**Swinging arm of a belt tensioner, exercise bike**

- Carries the stud of a sprung roller that presses on the belt's back. It swings through 9 degrees.
- Datum: the pivot's axis, and the outer face of the frame plate beside it.
- Pivot: a steel hub 22 mm across, welded in. It turns on a sleeve bolted to the plate, whose flange holds the arm's inner face 1.5 mm off the plate.
- Roller stud: 44 mm behind the pivot and 2 mm above it, with a 10 mm shank and a 15 mm shoulder, also welded.
- The belt pushes on the roller 23 mm inside the plate's face. The spring pulls on the stud 16.5 mm outside it. Each force is about 500 N, and they oppose each other.
- The spring's coils begin 8 mm outside the plate's face.
- A fixed nut 26 mm across sits 38 mm below the pivot.
- The roller must stay square to the belt.
- 4,000 a year, indoors.

Belt and spring pull in planes 39.5 mm apart, so they twist the arm with about 20 Nm. Twist matters more than strength, because it tilts the roller under the belt.

A flat plate 34 mm wide and 6 mm thick twists by about 0.2 degrees between hub and stud, at 55 MPa. Half the thickness would twist eight times as much. Six millimetres is also nearly all the room there is: the arm ends 0.5 mm short of the spring's coils.

The outline is a plain slot shape round the two centres. Its 17 mm end radius leaves 5.9 mm of metal round the hub's hole and stays 8 mm from the nut below the pivot.

The holes are 22.2 and 10.2 mm, each 0.2 mm over its part, so hub and stud drop in for welding.

Mild steel S235 welds well. The blank is laser cut, needs no bends, and is zinc plated after welding.

CAD program (OpenSCAD, mm):

```openscad
// Idler arm. X runs ahead, Y up and Z outward.
//
// The pivot's axis is at (-67, 343), not at the origin.
// z = 0 is the arm's inner face, 1.5 mm outside the frame plate.

$fn = 96;

IDLER_PIVOT = [-67, 343];
IDLER = [-111, 345];
ARM_T = 6;
ARM_W = 34;
IDLER_HUB_D = 22;

linear_extrude(ARM_T)
    difference() {
        hull()
            for (p = [IDLER_PIVOT, IDLER])
                translate(p) circle(d = ARM_W);
        translate(IDLER_PIVOT) circle(d = IDLER_HUB_D + 0.2);
        translate(IDLER) circle(d = 10.2);
    }
```
